At the front end of a long drive tube in a robot's forearm, a bevel gear turns the drive through 90° onto the wrist's bend axis, one to one. Distances run back from the point where the axes cross: the tube's end, 15.02 mm outside and 12 mm inside, reaches from 26 to 40 mm; a 6804 bearing (20 × 32 × 7) that must locate the gear both ways sits outside it from 21 to 28 mm; and a 6801 (21 mm outside, 5 wide) for a separate inner shaft sits inside it from 15 to 20 mm, and its thin outer ring must not be squeezed. The gear passes 1.9 N m, 3 at the peak, at 2,930 rpm in grease, and has to go in through a 37 mm bore; 1,500 are made a year.

The 37 mm bore limits the teeth: 22 of module 1.5 give a tip diameter of 35.1 mm. On a 4 mm face the peak force is 3 / 0.0151 = 199 N, about 100 MPa at the tooth root. Case-hardened 16MnCr5 carries that with ease, and lapping with the mating gear quietens the straight teeth.

The rest is a turned sleeve with three ground seats. The 15 mm bore presses onto the tube over 14 mm; with 0.022 mm of interference it holds about 20 N m. Outside, a 20 mm seat takes the 6804 between a shoulder and a circlip groove, which lies 0.5 mm further back to leave room for a shim.

In front, the bore opens to 21.02 mm for the inner shaft's bearing. That ring is bonded instead of pressed, so that its play stays as bought.

The part in FreeCAD (millimetres):

```python
"""Tube mitre."""

import math
import FreeCAD as App
import Part
from FreeCAD import Vector

SEAT = 0.011  # interference of a bearing's tight seat, and play of a ground one that slides
BOND = 0.02  # play of a seat that is held by retaining compound
SHIM = 0.5  # picked at assembly from 0.2 to 0.8, to set a mesh or an end play
CIRCLIPS = {20: (19, 1.3)}  # DIN 471 by shaft: groove, width
MITRE_MODULE = 1.5
MITRE_FACE = 4
BEND_TEETH = 22
BACKLASH = 0.06  # of the module
TUBE_BEARING_Y = 21


def polar(r, degrees, x=0, y=0):
    return x + r * math.cos(math.radians(degrees)), y + r * math.sin(math.radians(degrees))


def spun(corners):
    """A round body from its corners (diameter, z)."""
    points = [Vector(d / 2, 0, z) for d, z in corners]
    return Part.Face(Part.makePolygon(points + points[:1])).revolve(Vector(0, 0, 0), Vector(0, 0, 1), 360)


def ring(d, bore, z0, z1):
    return spun([(bore, z0), (d, z0), (d, z1), (bore, z1)])


def steps(z, *lands, lead=0.5, bore=False):
    """Corners of a stepped shaft or bore that starts at z; each land is (diameter, the z where it ends). Outer edges get a lead-in."""
    corners, side = [], -1 if bore else 1
    for k, (d, end) in enumerate(lands):
        proud = [n in (-1, len(lands)) or side * (d - lands[n][0]) > 4 * lead for n in (k - 1, k + 1)]
        corners += [(d - 2 * side * lead, z), (d, z + lead)] if proud[0] else [(d, z)]
        corners += [(d, end - lead), (d - 2 * side * lead, end)] if proud[1] else [(d, end)]
        z = end
    return corners


def half_gap(module, teeth, r):
    """Half the angle between two involute teeth at radius r, in radians."""
    pressure = math.radians(20)
    base = module * teeth / 2 * math.cos(pressure)
    local = math.acos(min(base / r, 1))
    return (math.pi / 2 + BACKLASH) / teeth + math.tan(local) - local - math.tan(pressure) + pressure


def mitre_flank(teeth):
    """Root, pitch and tip point of a flank where its cone crosses the plane 1 mm behind the apex; the gap lies on +X."""
    r, points = MITRE_MODULE * teeth / 2, []
    for height, narrow in ((-1.2, 0.88), (0, 1), (1.3, 1)):
        rise = height * MITRE_MODULE / math.sqrt(2)
        angle = narrow * math.sqrt(2) * half_gap(MITRE_MODULE, teeth * math.sqrt(2), r * math.sqrt(2) + height * MITRE_MODULE)
        points.append(polar((r + rise) / (r - rise), math.degrees(angle)))
    return points


def mitre(teeth):
    """Toe tip, heel tip, heel root and toe root."""
    # corners (diameter, z); the apex is the origin, the gear lies below it
    r, up = MITRE_MODULE * teeth / 2, MITRE_MODULE / math.sqrt(2)
    toe = 1 - MITRE_FACE / (r * math.sqrt(2))
    tip, root = (2 * (r + up), up - r), (2 * (r - 1.2 * up), -r - 1.2 * up)
    return tuple(toe * v for v in tip), tip, root, tuple(toe * v for v in root)


def mitre_gaps(teeth):
    def gap(h):
        left, right = ([Vector(x * h, side * y * h, -h) for x, y in mitre_flank(teeth)] for side in (1, -1))
        return Part.Wire([Part.Arc(*left).toShape(),
                          Part.Arc(left[2], Vector(1.05 * left[2].x, 0, -h), right[2]).toShape(),
                          Part.Arc(*right[::-1]).toShape(),
                          Part.makeLine(right[0], left[0])])
    toe_tip, _, heel_root, _ = mitre(teeth)
    cone = Part.makeLoft([gap(-toe_tip[1] - 0.5), gap(-heel_root[1] + 0.2)], True, True)
    return [cone.rotated(Vector(0, 0, 0), Vector(0, 0, 1), 360 * k / teeth) for k in range(teeth)]


def mitre_head(teeth, back):
    """Corners of a mitre gear's blank, from its back face to its toe."""
    toe_tip, heel_tip, heel_root, _ = mitre(teeth)
    return [(heel_root[0] - 2 * (back + heel_root[1]), -back), heel_tip, toe_tip]


def mitre_dish(teeth):
    toe_tip, _, _, toe_root = mitre(teeth)
    depth = toe_tip[1] - toe_root[1] + 0.4
    return Part.makeCylinder(round(toe_root[0] + 0.3, 1) / 2, depth, Vector(0, 0, toe_tip[1] - depth))


# corners (diameter, z) from the lower end to the upper
outside = steps(-40, (20 + SEAT, -TUBE_BEARING_Y), (23.5, 0.6 - TUBE_BEARING_Y), (27, -19), lead=0.3)[:-2] + [(27, -19)] + mitre_head(BEND_TEETH, 19)
inside = steps(-40, (15, -26), (18, -20), (21 + BOND, mitre(BEND_TEETH)[0][1]), lead=0.3, bore=True)
blank = spun(outside + inside[::-1])

# circlip groove, from z downward
groove, width = CIRCLIPS[20]
z = -TUBE_BEARING_Y - 7 - SHIM
circlip_groove = ring(20 + 1, groove, z - width, z)

gear = blank.cut(mitre_dish(BEND_TEETH)).cut(circlip_groove)
gear = gear.cut(mitre_gaps(BEND_TEETH))

result = gear
Part.show(result)
```
